In a drone's outrunner motor, this part joins the stator and the fixed spindle to the motor's base. Heights are from the flat tops of the base's four bosses, which are 8.6 mm across, stand 1 mm proud and have M4 threads on a 52 mm circle. The stator's bore is 68 mm, and it must sit from 22 to 55 mm up; it will be bonded. The spindle is pressed in, 25.07 mm across at that end, and its 28 mm collar has to land 18 mm up. From 36 mm up, the rotor's hub turns inside the stator, 44 mm across. The screws are tightened from above with a long key. Peak torque is 19 N m, and thrust reaches 220 N along the axis. Cooling air, dust and moisture pass through. Production is 240,000 a year.

The shape is a cup: a 5 mm floor on the base, a hub for the spindle, and a thin wall that carries the stator round the rotor's hub. At this volume it is die cast in A380, which also leads the stator's heat down into the base.

The wall is 2.4 mm thick at its rim. Outside it is turned to 67.96 mm, which leaves a thin bond line. Over 33 mm of height the bond sees 19 N m / 34 mm / 6,900 mm² = 0.08 MPa. A 2 mm ledge at 22 mm sets the stator's height. The hub is 18 mm high with at least 4 mm of wall round its 25 mm bore, so it grips the spindle by 0.07 mm.

The casting leaves about 0.5 mm on the fits, and one turning set-up cuts them together, so stator and spindle run true. The four screw holes are cast.

Half of the motors stand upright, and there a closed cup could fill with water to the rim at 55 mm, over the rotor's lower bearing, which starts at 36 mm. So the floor has four cast drain holes of 5 mm, midway between the screws on the same 52 mm circle, where they open beside the base's bosses.

The part in CadQuery (millimetres):

```python
"""Stator carrier."""

import math
import cadquery as cq

DRAFT = 1.0
CLEAR = {2: 2.4, 2.5: 2.9, 3: 3.4, 4: 4.5, 5: 5.5, 6: 6.6}  # ISO 273 medium


def polar(radius, angle):
    return radius * math.cos(math.radians(angle)), radius * math.sin(math.radians(angle))


def slope(angle):
    return math.tan(math.radians(angle))


STATOR_BORE = 68
STATOR_Z = (22, 55)
MOTOR_SCREWS = [polar(26, 45 + 90 * k) for k in range(4)]  # tightened from above, through openings in the rotor
CARRIER_FLOOR, CARRIER_HUB = 5, 18
DRAIN_D, DRAINS = 5, [polar(26, 90 * k) for k in range(4)]  # midway between the screws, clear of the base's bosses
SPINDLE_D = 25


def holes(points, d):
    """Round holes through the floor, d across at their start below it, widening upwards."""
    return (
        cq.Workplane("XY", origin=(0, 0, -1))
        .pushPoints(points)
        .circle(d / 2)
        .extrude(CARRIER_FLOOR + 2, taper=-2)
    )


(z0, z1), seat, bore = STATOR_Z, STATOR_BORE / 2 - 0.02, SPINDLE_D / 2
foot, rim = seat + 2.4, seat - 2.4
cup = [(rim, z1), (rim - 0.9, CARRIER_FLOOR), (bore + 4.6, CARRIER_FLOOR), (bore + 4, CARRIER_HUB)]
profile = [
    (bore, 0),
    (foot, 0),
    (foot - z0 * slope(DRAFT), z0),
    (seat, z0),
    (seat, z1 - 0.5),
    (seat - 0.5, z1),
    *cup,
    (bore + 0.5, CARRIER_HUB),
    (bore, CARRIER_HUB - 0.5),
]

carrier = cq.Workplane("XZ").polyline(profile).close().revolve(360, (0, 0), (0, 1))

# floor to wall, and floor to hub
carrier = carrier.edges("%CIRCLE").filter(lambda e: abs(e.radius() - (rim - 0.9)) < 0.01).fillet(1)
carrier = carrier.edges("%CIRCLE").filter(lambda e: abs(e.radius() - (bore + 4.6)) < 0.01).fillet(1.5)

carrier = carrier.cut(holes(MOTOR_SCREWS, CLEAR[4] - 0.1)).cut(holes(DRAINS, DRAIN_D))

result = carrier
```
